If the control fails, a 2.1 t carriage runs into the end of its floor rail at 1.7 m/s. This part carries the two buffers there and passes their force into the rail.

Heights are from the floor, widths from the rail's centre line. The buffers stand at ±300, height 305, where they meet the carriage. Each has an M20 stud 24 mm long and pushes outward with about 24 kN over its stroke.

The rail ends in one flat plane. It shows two hollow beams, 160 wide and 120 high, centred at ±420 with their undersides at 26. On each lies a guide bar with M12 threads at ±370 and ±480, height 158. A cable trough starts 585 from the centre on one side. Keep at least 10 mm off the floor. Indoor use; 120 a year.

The buffers push 147 mm above the screws, so the part is a plate in bending. I laser-cut it from 25 mm S235, which gives the 24 mm buffer studs full thread without nuts.

Moment at the screw row is 2 × 24.4 kN × 147 mm = 7.2 kN m. Across 1,020 mm, less four 13.5 mm holes, the section modulus is 100,600 mm³, so the mean stress is 71 MPa. It will be higher near the buffers, and S235 leaves room for that.

The plate runs down to height 30, so its lower edge bears on the beam ends as the top is pushed outward. The screws then carry 48.8 × 275/128 = 105 kN, or 26 kN each, which suits M12 of grade 10.9.

It reaches up to 350, above the buffer studs, and its 1,020 mm width stays clear of the trough.

CAD program (build123d, mm):

```python
"""End plate."""

from build123d import *

def corners(u, v, at=(0, 0)):
    return [(at[0] + a, at[1] + b) for a, b in ((u, v), (-u, v), (-u, -v), (u, -v))]


CLEAR = {3: 3.4, 4: 4.5, 5: 5.5, 6: 6.6, 8: 9, 10: 11, 12: 13.5, 16: 17.5, 20: 22, 24: 26}
PAD = (90, 160, 6)
SOLE = (1160, 160, 20)
BEAM = (160, 120, 8)
BAR_T = 24
BEAM_Z = PAD[2] + SOLE[2]
BED_Z = BEAM_Z + BEAM[1] + BAR_T
END_PLATE, END_HOLES = (1020, 30, 350, 25), [(s * x, BED_Z - BAR_T / 2) for s in (-1, 1) for x in (370, 480)]
BUFFERS = [(-300, 305), (300, 305)]
PLANES = {"X": Plane.YZ, "Y": Plane.XZ, "Z": Plane.XY}
UNIT = {"X": Vector(1, 0, 0), "Y": Vector(0, 1, 0), "Z": Vector(0, 0, 1)}
CUT = Mode.SUBTRACT


def spot(axis, level, at=(0, 0)):
    return PLANES[axis].from_local_coords(at) + UNIT[axis] * level


def seat(axis, level, at=(0, 0), way=1, turn=0):
    """A place whose z runs along the axis, or against it."""
    return Location(Plane(spot(axis, level, at), UNIT["Z" if axis == "X" else "X"], UNIT[axis] * way)) * Rot(0, 0, turn)


def boss(d, a, b, axis="Z", at=((0, 0),), mode=Mode.ADD):
    with Locations(*[seat(axis, (a + b) / 2, p) for p in at]):
        return Cylinder(d / 2, abs(b - a), mode=mode)


def holes(d, a, b, axis="Z", at=((0, 0),)):
    boss(d, a, b, axis, at, CUT)


def outline(points, r=0):
    with BuildSketch() as sketch:
        with BuildLine():
            Polyline(*points, close=True)
        make_face()
        if r:
            fillet(sketch.vertices(), r)
    return sketch.sketch


def pad(sketch, a, b, axis="Z", mode=Mode.ADD):
    return extrude(Pos(UNIT[axis] * min(a, b)) * (PLANES[axis] * sketch), abs(b - a), dir=UNIT[axis], mode=mode)


w, low, high, t = END_PLATE
with BuildPart() as plate:
    pad(outline(corners(w / 2, (high - low) / 2, (0, (high + low) / 2)), 15), 0, t)
    holes(CLEAR[12], 0, t, at=END_HOLES)
    holes(20, 0, t, at=BUFFERS)

result = plate.part
```
